Needed: a ring that holds down a shaft bearing and also ends the shaft's swing. Heights count from its seat on a flange, angles from mid travel.

1. The flange has a 42 mm bore, M3 threads at 60°, 180° and 300°, and a 3 mm dowel at 0°, all on a 48 mm circle.
2. A wave spring, 34 to 41 mm across, pushes up with 130 N at −1.5.
3. A 32 mm nut turns inside, up to +3.
4. A finger 8 mm wide, with its tip at 26.2 mm radius, sweeps from +4.5 to +11. At ±102° it meets polyurethane buffers, 7 × 7 × 6, each with a 3.1 mm round tail; 7° later it must meet steel. Torque 50 N·m.
5. A circuit board lies at +12, with M2.5 screws at ±145°, 23 mm out. Switches 8.3 mm wide hang from it at ±164°.
6. A 54 mm bore surrounds everything. Sixty a year.

The stop puts about 50/0.021 = 2.4 kN on a buffer, so the ring is pre-hardened 42CrMo4. It is turned with a high rim, which is then milled down to two lugs.

The base is 4 mm thick and 53.6 mm across, with a 34 mm bore that clears the nut by 1 mm. A short spigot reaches down to the spring. The finger passes only 0.5 mm above the base, so the screw heads are sunk 2 mm.

Each lug rises 8 mm, backs a buffer and carries the board 2 mm above it, which leaves the rubber room to swell. The buffer's tail is pressed into a 3 mm keyhole whose mouth is only 2.2 mm wide, so it can't slip out forward. Outside the buffer the lug runs on as a horn, from 24.8 mm radius. The finger's tip meets it after 7° and the squeeze ends there. The lugs stop 0.8 mm short of the switches.

The model, in build123d:

```python
"""Retainer."""

import math
from build123d import *

STOP_BACK, STOP_FORTH = -27, 177  # swing at the buffers; the controller uses the middle 180
SLIP = 0.04  # comes off a spigot or shaft
EDGE = 0.3  # broken edge
DOWEL_D = 3
PITCH = {2.5: 0.45, 3: 0.5, 4: 0.7, 5: 0.8, 6: 1}
CLEAR = {2.5: 2.7, 3: 3.4, 4: 4.5, 5: 5.5, 6: 6.6}
SEAL_BEARING = (20, 42, 8)  # 16004
NECK_L = 39
LIP_T = 2.5
BOSS_TOP = 15
SEAL_BORE = SEAL_BEARING[1]
POLE_W = 3.6
POLE_SPACER_T = 3  # non-magnetic, one at each end of the stack, to keep its flux out of the bearings
STACK_PLAY = 0.5  # the stack stops short of the second bearing, so the spring preloads the balls
MAGNET = (27, 41.5, 2)  # bore, outside, width
MAGNETS = 4
LAND_Z = -NECK_L + LIP_T + SEAL_BEARING[2]
STACK_Z = LAND_Z + POLE_SPACER_T
POLE_ZS = [STACK_Z + k * (POLE_W + MAGNET[2]) for k in range(MAGNETS + 1)]
STACK_END = POLE_ZS[-1] + POLE_W + POLE_SPACER_T + STACK_PLAY
NUT_Z = STACK_END + SEAL_BEARING[2]
SEAL_SPRING = (34, 41, 1.5)  # bore, outside, fitted height
RETAINER_D, RETAINER_T = 53.6, 4
RETAINER_SCREWS, RETAINER_SINK_D, RETAINER_SINK = (24, 3, 60), 7, 2
RETAINER_DOWEL_AT = (RETAINER_SCREWS[0], 0)  # takes the stop's torque into the flange
FINGER_W = 8
BUFFER_L = 7
BUFFER_TRAVEL = 7
HORN_R, HORN_BLEND = 24.8, 2  # the horn's inner face
KEYHOLE_D = 3
BUFFER_TAIL_AT = (19, FINGER_W / 2 + BUFFER_L + 1)  # along and across the finger
HALF_SWING = (STOP_FORTH - STOP_BACK) / 2
SWITCH_ANGLE = 164
SWITCH_BODY = (6.5, 8.3, 5.3)
LUG_BORE, LUG_H, LUG_GAP = SEAL_SPRING[0], 8, 0.8  # two lugs back the buffers, and carry the board above their swell
LUG_SCREW_R, LUG_SCREW_ANGLE, LUG_THREAD_DEPTH = 23, 145, 5.5
POLE_D = SEAL_BORE - SLIP
RETAINER_PILOT_L = BOSS_TOP - NUT_Z - SEAL_SPRING[2]
RETAINER_PROFILE = [(POLE_D, -RETAINER_PILOT_L, EDGE), (POLE_D, 0), (RETAINER_D, 0, EDGE), (RETAINER_D, RETAINER_T + LUG_H, EDGE)]
RETAINER_BORE = [(LUG_BORE, -RETAINER_PILOT_L, EDGE), (LUG_BORE, RETAINER_T + LUG_H, EDGE)]
DOWN = (Align.CENTER, Align.CENTER, Align.MAX)


def polar(r, angle):
    return r * math.cos(math.radians(angle)), r * math.sin(math.radians(angle))


def turned(point, angle):
    return tuple(Vector(*point).rotate(Axis.Z, angle))[:2]


def pattern(r, count, first):
    return [polar(r, first + 360 * k / count) for k in range(count)]


def chamfered(profile, inside=False):
    """A profile's (diameter, z) points with each chamfer drawn out."""
    to_face = -1 if not inside else 1
    points = [(profile[0][0] + to_face, profile[0][1]), *profile, (profile[-1][0] + to_face, profile[-1][1])]
    out = []
    for before, (d, z, *chamfer_size), after in zip(points, points[1:], points[2:]):
        for d1, z1, *_ in (before, after) if chamfer_size else ():
            share = chamfer_size[0] / math.hypot((d1 - d) / 2, z1 - z)
            out.append((d + (d1 - d) * share, z + (z1 - z) * share))
        if not chamfer_size:
            out.append((d, z))
    return out


def half_section(outside, bore=None):
    """The half section of a turned piece, for revolve."""
    inner = chamfered(bore, inside=True) if bore else [(0, outside[0][1]), (0, outside[-1][1])]
    with BuildSketch(Plane.XZ, mode=Mode.PRIVATE) as section:
        Polygon(*[(d / 2, z) for d, z in chamfered(outside) + inner[::-1]], align=None)
    return section.sketch


def mouth(z, x=0, y=0, way=(0, 0, 1)):
    """The face that holes are drilled into; way points out of it."""
    return Location(Plane((x, y, z), z_dir=way))


def from_above(z, places):
    return Locations(*[mouth(z, x, y) for x, y in places])


def drilled(d, depth):
    Cylinder(d / 2, depth, align=DOWN, mode=Mode.SUBTRACT)


def tapped_blind(d, depth):
    drilled(d, depth)
    drilled(d - PITCH[d], depth + 2 * PITCH[d])


KEYHOLES = [turned((BUFFER_TAIL_AT[0], side * BUFFER_TAIL_AT[1]), side * HALF_SWING) for side in (1, -1)]
LUG_SCREWS = [polar(LUG_SCREW_R, side * LUG_SCREW_ANGLE) for side in (1, -1)]


def buffer_room(r):
    """What lies within r and in front of a lug's face, with x along the finger as it meets the buffer."""
    face = FINGER_W / 2 + BUFFER_L
    with BuildSketch(mode=Mode.PRIVATE) as room:
        Circle(r)
        Rectangle(RETAINER_D, face, align=Align.MIN, mode=Mode.INTERSECT)
        fillet(room.vertices().sort_by_distance((r, face, 0))[0], HORN_BLEND)
    return room.sketch


def lug_wedges():
    """What stays of the retainer's rim: from each horn's tip, round the back of its buffer, to just short of the switch."""
    with BuildSketch(mode=Mode.PRIVATE) as wedges:
        with Locations(Rot(0, 0, HALF_SWING + BUFFER_TRAVEL) * Pos(0, FINGER_W / 2)):
            Rectangle(RETAINER_D, RETAINER_D, align=Align.MIN)
        with Locations(Rot(0, 0, SWITCH_ANGLE) * Pos(0, -SWITCH_BODY[1] / 2 - LUG_GAP)):
            Rectangle(RETAINER_D, RETAINER_D, align=(Align.MIN, Align.MAX), mode=Mode.INTERSECT)
        add(buffer_room(HORN_R), rotation=HALF_SWING, mode=Mode.SUBTRACT)
        mirror(about=Plane.XZ)
    return wedges.sketch


with BuildPart() as retainer:
    revolve(half_section(RETAINER_PROFILE, RETAINER_BORE), Axis.Z)
    with BuildSketch(Plane.XY.offset(RETAINER_T)):
        Circle(RETAINER_D)
        add(lug_wedges(), mode=Mode.SUBTRACT)
    extrude(amount=LUG_H, mode=Mode.SUBTRACT)
    with from_above(RETAINER_T, pattern(*RETAINER_SCREWS)):
        drilled(CLEAR[3], RETAINER_T)
        drilled(RETAINER_SINK_D, RETAINER_SINK)
    with from_above(RETAINER_T, [RETAINER_DOWEL_AT]):
        drilled(DOWEL_D, RETAINER_T)
    with from_above(RETAINER_T + LUG_H, KEYHOLES):
        drilled(KEYHOLE_D, LUG_H)
    with from_above(RETAINER_T + LUG_H, LUG_SCREWS):
        tapped_blind(2.5, LUG_THREAD_DEPTH)

result = retainer.part
```
